Users of a forearm cradle differ in the length from forearm to elbow. A padded hook under the elbow therefore slides on a short swinging arm, and that arm is to be designed. Lengths are from its pivot.

- Pivot: a plastic bush, 10 mm outside, with 6.5 mm of body beyond a flange on the bracket's side.
- Stop: a 5 mm hardened pin, held in the arm and reaching into the bracket. It lies 22 mm out and 10 degrees below the arm's middle line.
- Hook: flat bar, 15 x 5 mm, on the bracket's side. Let out, its end is at 49 mm; it must slide in by 22 mm. It has a lengthwise slot 5.5 mm wide.
- An M5 bolt through the slot at 69 mm clamps the hook with a hand nut 13 mm across.
- Load: 49 N down on the hook, 141 mm out and about 40 mm to the side.
- 200 a year.

The clamp bolt alone would let the hook pivot under load, so the arm must guide it. A rebate 2 mm deep takes the bar's face, and a rib left standing in it, 5.4 mm wide, fits the 5.5 mm slot. The rebate starts at 26.5 mm, just behind the hook's end at 27 mm when it is pushed right in.

Rib and rebate call for milling. I use 6061 flat bar, rebate side first. The arm is 6.5 mm thick, the length of the bush's body. It grows from an 8 mm radius round the pivot to 19.6 mm wide at 36 mm, so that it covers the 15 mm hook, and ends at 77 mm.

At the stop pin the moment is 49 N x 119 mm = 5.8 N m, or about 20 MPa. The sideways offset twists the thinned part to a similar stress. The pin's hole is 4.98 mm for a press fit, and the bolt's is 5.5 mm. The outer edges are chamfered by 0.5 mm.

The model, in CadQuery:

```python
"""Elbow arm."""

import math
import cadquery as cq

EDGE = 0.5  # chamfer on handled edges
CLEAR = {2.5: 2.9, 3: 3.4, 4: 4.5, 5: 5.5, 6: 6.6}
DOWEL_PRESS = 0.02
BUSH = (8, 10, 7.5, 15, 1)  # flanged bush: bore, outside, long, flange across, thick
ARM_T = BUSH[2] - BUSH[4]
ARM_BOSS, ARM_W, ARM_L, ARM_FLARE = 8, 19.6, 77, 36
REBATE_DEPTH, REBATE_START, RIB_W, RIB_X = 2, 26.5, 5.4, (55, 61)  # the hook lies in the rebate, and the rib guides it by its slot
REST_STOP_R = 22
REST_STOP_LAG = 10
REST_PIN_D = 5
REST_PIN = (REST_STOP_R * math.cos(math.radians(REST_STOP_LAG)), -REST_STOP_R * math.sin(math.radians(REST_STOP_LAG)))
NUT_X = 69
ELBOW_BOLT = 5


def tangent(x, y, radius):
    """The bearing at which a line from (x, y) touches a circle about the origin, going anticlockwise."""
    return math.degrees(math.atan2(y, x) + math.acos(radius / math.hypot(x, y)))


def elbow_arm_outline():
    start = math.radians(tangent(ARM_FLARE, ARM_W / 2, ARM_BOSS))
    x, y = ARM_BOSS * math.cos(start), ARM_BOSS * math.sin(start)
    return (
        cq.Workplane("XY")
        .moveTo(x, y)
        .threePointArc((-ARM_BOSS, 0), (x, -y))
        .lineTo(ARM_FLARE, -ARM_W / 2)
        .lineTo(ARM_L, -ARM_W / 2)
        .lineTo(ARM_L, ARM_W / 2)
        .lineTo(ARM_FLARE, ARM_W / 2)
        .close()
    )


rebate = (
    cq.Workplane("XY")
    .moveTo(REBATE_START + ARM_L / 2, 0)
    .rect(ARM_L, 2 * ARM_W)
    .moveTo(sum(RIB_X) / 2, 0)
    .slot2D(RIB_X[1] - RIB_X[0] + RIB_W, RIB_W)
    .extrude(REBATE_DEPTH)
)

arm = (
    elbow_arm_outline()
    .extrude(ARM_T)
    .faces(">Z")
    .edges()
    .chamfer(EDGE)
    .cut(rebate)
    .faces(">Z")
    .workplane(origin=(0, 0, 0))
    .pushPoints([(0, 0)])
    .hole(BUSH[1])
    .pushPoints([REST_PIN])
    .hole(REST_PIN_D - DOWEL_PRESS)
    .pushPoints([(NUT_X, 0)])
    .hole(CLEAR[ELBOW_BOLT])
)

result = arm
```
